Four uprights carry the cargo body of a delivery robot, 4,000 a year. Each stands between a floor plate and a top plate 663 mm apart, and takes two M5 screws at 20 mm pitch from either end: 9 mm of thread enters at the foot and 11.5 mm at the head. A sheet side frame is screwed to its inner face with M5 at 48, 273 and 633 mm above the foot. On the front pair, door-hinge brackets 19 mm wide are screwed to the front face at 22, 136, 250, 375, 489 and 603 mm, and their height must be adjustable when the doors are hung.

Fixings on two faces, some of them adjustable in height, ask for a slot along the whole length. Slotted aluminium profile has that already, so the post is cut from 20 × 40 stock with 6 mm slots. A bent steel post would need a hole pattern of its own and slots for the hinges.

The 20 mm face matches the 19 mm hinge brackets. The 40 mm side gives the side frame a broad seat and holds the two end screws 20 mm apart, so the plates cannot turn on the post.

Making it takes two steps. It is sawn to 663 mm, then the profile's two 4.2 mm cores are tapped M5, 14 mm deep at each end. The cores are already the tapping size, so nothing is drilled. The depth takes the longer screw's 11.5 mm with room to spare.

All four are the same, although the rear pair carries no hinges. Indoors the aluminium stays bare.

The model, in CadQuery:

```python
"""Post."""

import cadquery as cq

FLOOR_Z = 269
FLOOR_T = 3
BAY_H = 310
BAY_ZS = (FLOOR_Z + FLOOR_T, 625)  # floors of the two cargo levels
TOP_Z = BAY_ZS[1] + BAY_H
POST_L = 40
POST_W = 20
POST_CORE = 10
SIDES = (-1, 1)

POST_H, POST_TAP, SLOT_LIP, SLOT_DEPTH = TOP_Z - BAY_ZS[0], 14, 1.8, 6.2
POST_SLOTS = [(x, side * POST_W / 2, 90 * side) for x in (-POST_CORE, POST_CORE) for side in SIDES] + [(end * POST_L / 2, 0, 90 - 90 * end) for end in SIDES]


def make_post():
    post = cq.Workplane("XY").rect(POST_L, POST_W).extrude(POST_H).edges("|Z").fillet(1.5)

    slot = [(1, 3.1), (-SLOT_LIP, 3.1), (-SLOT_LIP, 5.5), (-3.3, 5.5), (-SLOT_DEPTH, 2.6)]
    groove = cq.Workplane("XY").polyline(slot + [(x, -y) for x, y in slot[::-1]]).close().extrude(POST_H)
    for x, y, angle in POST_SLOTS:
        post = post.cut(groove.rotate((0, 0, 0), (0, 0, 1), angle).translate((x, y, 0)))

    cavity = [(-2.8, -8.2), (2.8, -8.2), (2.8, -6), (6.1, -2.6), (6.1, 2.6), (2.8, 6), (2.8, 8.2), (-2.8, 8.2), (-2.8, 6), (-6.1, 2.6), (-6.1, -2.6), (-2.8, -6)]
    post = post.cut(cq.Workplane("XY").polyline(cavity).close().extrude(POST_H))

    cores = [(end * POST_CORE, 0) for end in SIDES]
    post = post.cut(cq.Workplane("XY").pushPoints(cores).circle(4.2 / 2).extrude(POST_H))
    for z in (0, POST_H - POST_TAP):
        post = post.cut(cq.Workplane("XY", origin=(0, 0, z)).pushPoints(cores).circle(2.5).extrude(POST_TAP))
    return post


result = make_post()
```
